Needed: the fixed support on which the arm of a ham stand tilts and locks. 3,000 a year.

Datum: the point on the flat base straight below the pivot; x runs along the base.

- Pivot axis along y, 71 mm up.
- Four M8 bolts at x = ±74, y = ±20, with 8.4 mm square necks 5 mm high and no drive in their heads.
- Between the two supports turns a boss 38 mm across. It is 31.3 mm long to the pitch plane of its end teeth, and must slide at least 1.6 mm aside to free them.
- Far side: a toothed nut with a 19.9 mm spigot, welded in. Its flange takes up 1.6 mm of the gap.
- Near side: a 13.9 mm bush slides through. It stands 8 mm out of the boss, and must stay proud of the support when locked.
- The nut alone takes the tilt moment: 43 N·m from a leaning hand, 26 N·m in use.
- Salt, fat, wet cloths.

Two ears on one foot, from a single piece of 5 mm stainless 304, need no welds at the roots. The blank is laser-cut, and a U die raises both ears at one stroke. The channel is too deep for the press brake.

The ears are 35 mm apart: 31.3 + 1.6 leaves 2.1 mm for the boss to slide. With a 5 mm ear the bush still stands 0.9 mm proud. The holes are 14 and 20 mm.

Slots 4 mm wide beside the ears let the bends form without tearing, but they narrow the foot to 23 mm. Half of 43 N·m on 23 x 5 mm is 225 MPa, about the proof stress of 304. This is the weak spot, to be load-tested; 4 mm sheet would see 350 MPa. In use it is 135 MPa.

The foot spreads into wings, 180 x 83 mm overall, round the bolts. Square 9 mm holes keep the bolts from turning.

CAD program (CadQuery, mm):

```python
"""Bracket."""

import cadquery as cq

BRACKET_T, BRACKET_R = 5, 5
WING_L, WING_W, WAIST_W, WING_CORNER = 180, 83, 29, 5
NOTCH_L, NOTCH_W, NOTCH_R = 31, 26, 1.5
EAR_W, EAR_H, PIVOT_H = 33, 86, 71
EAR_GAP = 35  # leaves the arm room to slide out of its teeth
RELIEF_D, RELIEF_PAST = 4, 1  # the notches beside the ears are wide enough to cut
BUSH_HOLE, NUT_HOLE = 14, 20  # the near ear guides the pivot bush, the far one takes the toothed nut
BOLT_X, BOLT_Y = 74, 20
SQUARE = 9
BOLTS = [(x, y) for x in (-BOLT_X, BOLT_X) for y in (-BOLT_Y, BOLT_Y)]
EAR_Y = EAR_GAP / 2 + BRACKET_T


def bracket_foot():
    """The butterfly between the two bends, with its four square holes."""
    root = EAR_GAP / 2 - BRACKET_R
    relief = (
        cq.Workplane("XY")
        .center(EAR_W / 2 + RELIEF_D / 2, root - RELIEF_PAST + 1.5 * RELIEF_D)
        .slot2D(3 * RELIEF_D, RELIEF_D, 90)
        .extrude(BRACKET_T)
    )
    squares = cq.Workplane("XY").pushPoints(BOLTS).rect(SQUARE, SQUARE).extrude(BRACKET_T)
    return (
        cq.Workplane("XY")
        .polyline([(0, 0), (WING_L / 2 - NOTCH_L, 0), (WING_L / 2, NOTCH_W / 2), (WING_L / 2, WING_W / 2),
                   (EAR_W / 2, WAIST_W / 2), (EAR_W / 2, root), (0, root)])
        .close()
        .extrude(BRACKET_T)
        .edges("|Z").edges(">X").fillet(WING_CORNER)
        .cut(relief)
        .mirror("XZ", union=True)
        .mirror("YZ", union=True)
        .edges("|Z")
        .filter(lambda e: abs(e.Center().y) < 0.1 and abs(e.Center().x) > EAR_W)
        .fillet(NOTCH_R)
        .cut(squares)
    )


inside = (
    cq.Workplane("XY", origin=(0, 0, EAR_H))
    .box(EAR_W, EAR_GAP, 2 * (EAR_H - BRACKET_T))
    .edges("|X").fillet(BRACKET_R)
)
ear_outline = cq.Workplane("XZ").slot2D(2 * EAR_H, EAR_W, 90).extrude(EAR_Y, both=True)
pivot = cq.Workplane("XZ", origin=(0, 0, PIVOT_H))

bracket = (
    cq.Workplane("XY", origin=(0, 0, EAR_H))
    .box(EAR_W, 2 * EAR_Y, 2 * EAR_H)
    .edges("|X").fillet(BRACKET_R + BRACKET_T)
    .cut(inside)
    .intersect(ear_outline)
    .union(bracket_foot())
    .cut(pivot.circle(BUSH_HOLE / 2).extrude(EAR_Y))
    .cut(pivot.circle(NUT_HOLE / 2).extrude(-EAR_Y))
)

result = bracket
```
